- Carries a motor's power socket above its frame and covers the wiring; IP67.
- Datum: middle of the foot, z up, y along the motor to the rear.
- Frame: flat top with M3 threads at (±21, ±27); its rear edge is at y = 32. A 2 mm gasket, squeezed to 1.5 mm by 6.2 mm metal spacers round the screws, lies between. Screws M3 x 10 with 6 mm toothed washers, which bite through the box's paint and earth it to the frame.
- Socket: 38.1 mm square flange, M3 x 10 screws on a 29.4 mm square, tail 28.6 mm across; sleeved cups end 15 mm below the flange. Another such gasket, with its spacers, lies under it.
- Inside: a plug at x = ±11.5, y = 16 to 26, up to z = 7.2; an earth screw at (17, 9).
- The plug, 20.5 x 7, goes through the socket's hole already wired.
- Part height at most 35 mm.
- Made 20,000 times a year.

The foot has to span screws 54 mm apart, while the socket needs only 38 mm. So the box starts at 51 x 63 mm, slopes in between 8 and 16 mm of height, and ends in a neck of about 41 mm. It is die-cast in A380, open at the foot, with 3 mm walls that thin to about 2.3 mm at the root of the neck, and faced at foot and top where the gaskets lie.

Height is 24.5 mm. The sleeved cups end about 11 mm above the foot, clear of the plug, and the leads can bend below them.

The foot's screws stand in four scallops cut into the corners, outside the sealed room, on lugs 2.7 mm thick. That leaves about 5 mm of an M3 x 10 in the frame. Inside the neck, corner bosses give the socket's screws 6.2 mm of thread, which the 3 mm top alone couldn't. The hole in the top is about 29.5 mm, enough for the socket's tail and for the wired plug.

CAD program (CadQuery, mm):

```python
"""Connector box."""

from math import radians, tan
import cadquery as cq

STOCK = 0.6  # on cast faces that are machined
DRAFT = 2
CORE_DRAFT = 3
M3_CLEAR = 3.4
BOX_W = 51
BOX_L = 63
BOX_H = 24.5
BOX_CORNER_R = 2.5
BOX_SKIRT_H, BOX_SHOULDER_H, BOX_BLEND_R, SCALLOP_EDGE_R = 8, 16, 2, 0.8
NECK, NECK_CHAMFER = 41, 1
BOX_SCREW_X, BOX_SCREW_Y, BOX_LUG_H, SCALLOP_R = 21, 27, 2.7, 4.2
BOX_WALL, BOX_TOP_T, BOX_HOLE_D, BOX_BOSS_R = 3, 3, 29.5, 3.2
SOCKET_THREAD, SOCKET_DRILL = 6.2, 7
SOCKET_HOLES = 29.4


def lean(depth, angle=DRAFT):
    return depth * tan(radians(angle))


def blind_hole(d, thread, drilled, tap_drill):
    """Half section of a tapped hole that runs down from z = 0 and ends in the point of a 140 degree drill."""
    return cq.Workplane("XZ").polyline([
        (0, 0), (d / 2, 0), (d / 2, -thread), (tap_drill / 2, -thread),
        (tap_drill / 2, -drilled), (0, -drilled - lean(tap_drill / 2, 20)),
    ]).close()


def tapped(d, thread, drilled):
    tap_drill = {2.5: 2.05, 3: 2.5, 4: 3.3, 5: 4.2}[d]
    return blind_hole(d, thread, drilled, tap_drill).revolve(360, (0, 0, 0), (0, 1, 0))


CORNERS = ((1, 1), (-1, 1), (-1, -1), (1, -1))
BOX_POINTS = [(i * BOX_SCREW_X, j * BOX_SCREW_Y) for i, j in CORNERS]
SOCKET_POINTS = [(i * SOCKET_HOLES / 2, j * SOCKET_HOLES / 2) for i, j in CORNERS]


def box_shape(levels):
    """A solid through rounded rectangles (height, width, length, corner radius)."""
    sections = [
        cq.Sketch().rect(width, length).vertices().fillet(radius).moved(cq.Location(cq.Vector(0, 0, z)))
        for z, width, length, radius in levels
    ]
    return cq.Workplane("XY").placeSketch(*sections).loft(ruled=True)


def corner_posts(x, y, radius, z, draft):
    """Four posts that reach from a radius round (x, y) out past each corner, and widen upwards from z."""
    posts = (
        cq.Sketch()
        .push([(i * (x + radius), j * (y + radius)) for i, j in CORNERS])
        .rect(4 * radius, 4 * radius)
        .reset()
        .vertices()
        .fillet(radius)
    )
    return cq.Workplane("XY", origin=(0, 0, z)).placeSketch(posts).extrude(BOX_H, taper=-draft)


def box_room():
    under = BOX_H - BOX_TOP_T
    opening = cq.Solid.makeCone(
        BOX_HOLE_D / 2 + lean(BOX_TOP_T + STOCK, 2 * CORE_DRAFT), BOX_HOLE_D / 2, BOX_TOP_T + STOCK,
        pnt=cq.Vector(0, 0, under),
    )
    return (
        box_shape([(-STOCK, BOX_W - 2 * BOX_WALL, BOX_L - 2 * BOX_WALL, 1.5),
                   (BOX_SKIRT_H - 1.5, BOX_W - 2 * BOX_WALL - 1, BOX_L - 2 * BOX_WALL - 1, 1.5),
                   (BOX_SHOULDER_H - 1.5, NECK - 2 * BOX_WALL + 1, NECK - 2 * BOX_WALL + 2, 1.5),
                   (under, NECK - 2 * BOX_WALL, NECK - 2 * BOX_WALL, 1.5)])
        .cut(corner_posts(BOX_SCREW_X, BOX_SCREW_Y, SCALLOP_R + BOX_WALL, -STOCK, CORE_DRAFT))
        .cut(corner_posts(SOCKET_HOLES / 2, SOCKET_HOLES / 2, BOX_BOSS_R, BOX_SHOULDER_H - 1, CORE_DRAFT))
        .union(cq.Workplane(obj=opening))
    )


def box_casting():
    """The connector box as it leaves the die, which parts at its foot."""
    skirt, neck = 2 * lean(BOX_SKIRT_H), NECK - 2 * lean(BOX_H - BOX_SHOULDER_H)
    # Skirt, sloping shoulders, and neck with its chamfered top
    body = box_shape([(-STOCK, BOX_W, BOX_L, BOX_CORNER_R),
                      (BOX_SKIRT_H, BOX_W - skirt, BOX_L - skirt, BOX_CORNER_R),
                      (BOX_SHOULDER_H, NECK, NECK, BOX_CORNER_R),
                      (BOX_H - 2 * NECK_CHAMFER, neck, neck, BOX_CORNER_R),
                      (BOX_H + STOCK, neck - 2.5 * NECK_CHAMFER, neck - 2.5 * NECK_CHAMFER, BOX_CORNER_R)])
    for height in (BOX_SKIRT_H, BOX_SHOULDER_H):
        level = cq.selectors.BoxSelector((-BOX_W, -BOX_L, height - 0.01), (BOX_W, BOX_L, height + 0.01))
        body = body.edges(level).fillet(BOX_BLEND_R)

    # Scallops for the screw heads, with rounded rims
    scallops = corner_posts(BOX_SCREW_X, BOX_SCREW_Y, SCALLOP_R, BOX_LUG_H, DRAFT)
    skins = [cq.Compound.makeCompound(shape.shells().vals()) for shape in (body, scallops)]

    def on_rim(edge):
        """Whether an edge above the lugs runs where the scallops meet the outside of the box."""
        middle = edge.positionAt(0.5)
        if not BOX_LUG_H + 0.1 <= middle.z <= BOX_H:
            return False
        point = cq.Vertex.makeVertex(middle.x, middle.y, middle.z)
        return all(point.distance(skin) < 0.005 for skin in skins)

    casting = body.cut(scallops)
    rims = [edge for edge in casting.edges().vals() if on_rim(edge)]
    return casting.newObject(rims).fillet(SCALLOP_EDGE_R).cut(box_room())


box = (
    box_casting()
    .intersect(cq.Workplane("XY").box(2 * BOX_W, 2 * BOX_L, BOX_H, centered=(True, True, False)))
    .cut(cq.Workplane("XY").pushPoints(BOX_POINTS).circle(M3_CLEAR / 2).extrude(BOX_LUG_H))
)
for x, y in SOCKET_POINTS:
    box = box.cut(tapped(3, SOCKET_THREAD, SOCKET_DRILL).translate((x, y, BOX_H)))

result = box
```
